- First gear of a robot's swing drive, on a servo motor that gives 82 N m at most, in both directions.
- Datum: the motor's mounting face, z = 0, shaft toward +z.
- Shaft: 28 mm, from a shoulder at z 5 to z 80, with an 8 x 7 mm key and an M8 thread in its end.
- Wheel: 120 teeth, module 3, 20° pressure angle, from z 114 to 143, on 210 mm centres.
- A ball bearing 45 x 68 x 12 can stand at z 78 to 90. It is fitted to the pinion from the motor's end.
- Motor, pinion and bearing go in together through the bearing's 68 mm bore.
- Runs in oil. The shop has no tooth grinder. 300 a year.

Centres of 210 mm leave 20 teeth, enough to avoid undercut. Their 66 mm tips just pass the 68 mm bore.

The teeth lie far beyond the shaft's end. At 82 N m they push with 82 / 0.030 = 2.7 kN. On the motor shaft alone that would bend it with about 340 N m, or some 160 MPa, and tilt the mesh. The pinion is therefore a long sleeve with a 45.02 mm journal for the bearing. A 43 mm neck on the motor side lets the bearing slide on.

Teeth run from z 112 to 149, past the wheel on both sides. The bore is 28 mm over the shaft and 30 mm beyond, where a long M8 screw reaches the shaft's end. The keyway is broached right through.

16MnCr5 is turned, broached, hobbed and case-hardened, then bore and journal are ground. The flanks stay as hobbed, and each tooth is cut 0.07 mm thin to leave backlash.

The model, in CadQuery:

```python
"""A1 pinion."""

import math
import cadquery as cq

GEAR_ROOF = 372
PLATEAU = 482
SHAFT, SHAFT_L, KEY = 28, 80, (8, 7, 4)
SHAFT_SHOULDER = 5
MODULE, PINION, HUB_D, END, BACKLASH = 3, 20, 51, 149, 0.07
STEADY, STEADY_GRIP, STEADY_Z = (45, 68, 12), 0.02, 78  # a bearing 61909 steadies the long A1 pinion in the seat's neck, this far under the motor
LEAD = 0.5


def polar(r, angle):
    return r * math.cos(math.radians(angle)), r * math.sin(math.radians(angle))


def teeth(module, count, backlash):
    """An involute gear's outline, 20 degrees, with a tooth on +x."""
    pitch, pressure = module * count / 2, math.radians(20)
    base, root, tip = pitch * math.cos(pressure), pitch - 1.25 * module, pitch + module
    involute = lambda r: math.tan(math.acos(base / r)) - math.acos(base / r)
    half = lambda r: math.degrees((math.pi * module / 2 - backlash) / (2 * pitch) + involute(pitch) - involute(r))
    radii = [base + (tip - base) * k / 4 for k in range(5)]
    step = 360 / count
    wire = cq.Workplane("XY").moveTo(*polar(root, -half(base)))
    for k in range(count):
        a = step * k
        wire = (
            wire.lineTo(*polar(base, a - half(base)))
            .spline([polar(r, a - half(r)) for r in radii[1:]], includeCurrent=True)
            .threePointArc(polar(tip, a), polar(tip, a + half(tip)))
            .spline([polar(r, a + half(r)) for r in radii[-2::-1]], includeCurrent=True)
            .lineTo(*polar(root, a + half(base)))
            .threePointArc(polar(root, a + step / 2), polar(root, a + step - half(base)))
        )
    return wire.close()


teeth_from = PLATEAU - GEAR_ROOF + 2
neck_r = (STEADY[0] - 2) / 2
steady_r = (STEADY[0] + STEADY_GRIP) / 2
hub_r = HUB_D / 2
tip_r = MODULE * (PINION + 2) / 2
bore_r = SHAFT / 2
relief_r = bore_r + 1
keyway_top = SHAFT / 2 + KEY[1] - KEY[2] + 0.3

# z as on the motor
outer = [
    (neck_r - LEAD, SHAFT_SHOULDER),
    (neck_r, SHAFT_SHOULDER + LEAD),
    (neck_r, STEADY_Z - 2),
    (steady_r - LEAD, STEADY_Z - 2),
    (steady_r, STEADY_Z - 2 + LEAD),
    (steady_r, STEADY_Z + STEADY[2]),
    (hub_r - LEAD, STEADY_Z + STEADY[2]),
    (hub_r, STEADY_Z + STEADY[2] + LEAD),
    (hub_r, teeth_from),
    (tip_r - LEAD, teeth_from),
    (tip_r, teeth_from + LEAD),
    (tip_r, END - LEAD),
    (tip_r - LEAD, END),
]
inner = [
    (bore_r + LEAD, SHAFT_SHOULDER),
    (bore_r, SHAFT_SHOULDER + LEAD),
    (bore_r, SHAFT_L + 1 - LEAD),
    (bore_r + LEAD, SHAFT_L + 1),
    (relief_r, SHAFT_L + 1),
    (relief_r, END - LEAD),
    (relief_r + LEAD, END),
]

pinion = cq.Workplane("XZ").polyline(outer + inner[::-1]).close().revolve(360, (0, 0), (0, 1))

gear = teeth(MODULE, PINION, BACKLASH).extrude(END + 1)
gaps = (
    cq.Workplane("XY", origin=(0, 0, teeth_from))
    .rect(99, 99)
    .extrude(END - teeth_from)
    .cut(gear)
)
keyway = cq.Workplane("XY").box(keyway_top, KEY[0], END, centered=(False, True, False))

result = pinion.cut(gaps).cut(keyway)
```
